Six struts form a funnel that guides a treetop into a harvesting tool and carries the ring that steadies its lifting lines. Design the strut; 72 are needed a year.

Heights are from the top of an aluminium deck, radii from the stem's axis. The strut stands on the deck at 142 mm radius. Its axis aims at a ring corner at 300 mm radius and 386 mm height. A plastic node there has a socket along the strut's axis, from 56 mm to 22 mm short of the corner. The socket's bore will follow your strut, up to 30 mm across.

The lines push a corner sideways with up to 150 N, swing included. Branches brush past, and it works wet and frozen. Weight counts, because the tool flies.

Bending at the foot sets the section. 150 N across the end of a 417 mm axis gives 63 Nm. A 25 mm tube with a 2 mm wall has a section modulus of 770 mm³, so the stress is 81 MPa. Beside a weld 6061 keeps only about 100 MPa of yield, so this holds with a modest margin. A 20 × 2 mm tube would reach 135 MPa and yield.

The strut is plain 6061 tube, sawn to length and welded to the deck. The lean is atan(158 / 386) = 22.3°, so the lower end is mitred at that angle to sit flat for the weld. The upper end is cut square, as it only bottoms in the node's socket, where it is glued.

The axis measures 417 mm from deck to corner. Less the 22 mm short of the corner, the tube is 395 mm long.

The model, in build123d:

```python
"""Funnel strut.

Its origin is the middle of its foot, on top of the deck that it stands on; z runs up the strut's axis, and +x is the side away from the stem.
RING_Z, RIB_DECK and RIB_TOP are heights above another deck, whose top lies 94 mm lower.
"""

import math
from build123d import *

def sin(a):
    return math.sin(math.radians(a))


def cos(a):
    return math.cos(math.radians(a))


RIB_DECK_T = 5
FUNNEL_D = 25
FUNNEL_WALL = 2
FUNNEL_FOOT = 142
FUNNEL_SHORT = 22
RING_R = 300
RING_Z = 480
JAW_T = 10
JAW_LOW = 31
JAW_HIGH = 48
RIB_DECK = JAW_LOW + JAW_HIGH + JAW_T
RIB_TOP = RIB_DECK + RIB_DECK_T
FUNNEL_LEAN = math.degrees(math.atan2(RING_R - FUNNEL_FOOT, RING_Z - RIB_TOP))
FUNNEL_LENGTH = math.hypot(RING_R - FUNNEL_FOOT, RING_Z - RIB_TOP) - FUNNEL_SHORT


def ring(outside, inside, z0, z1, mode=Mode.ADD):
    """A ring or disc about z, in the part that is being built."""
    outline = Wire.make_polygon([(inside / 2, 0, z0), (outside / 2, 0, z0), (outside / 2, 0, z1), (inside / 2, 0, z1)])
    add(Solid.revolve(Face(outline), 360, Axis.Z), mode=mode)


d = FUNNEL_D
wall = FUNNEL_WALL
length = FUNNEL_LENGTH
mitres = (FUNNEL_LEAN, 0)

with BuildPart() as part:
    ring(d, d - 2 * wall, -d * any(mitres), length + d * any(mitres))
    for z, mitre, keep in ((0, mitres[0], Keep.TOP), (length, mitres[1], Keep.BOTTOM)) if any(mitres) else ():
        split(bisect_by=Plane((0, 0, z), z_dir=(-sin(mitre), 0, cos(mitre))), keep=keep)

result = part.part
```
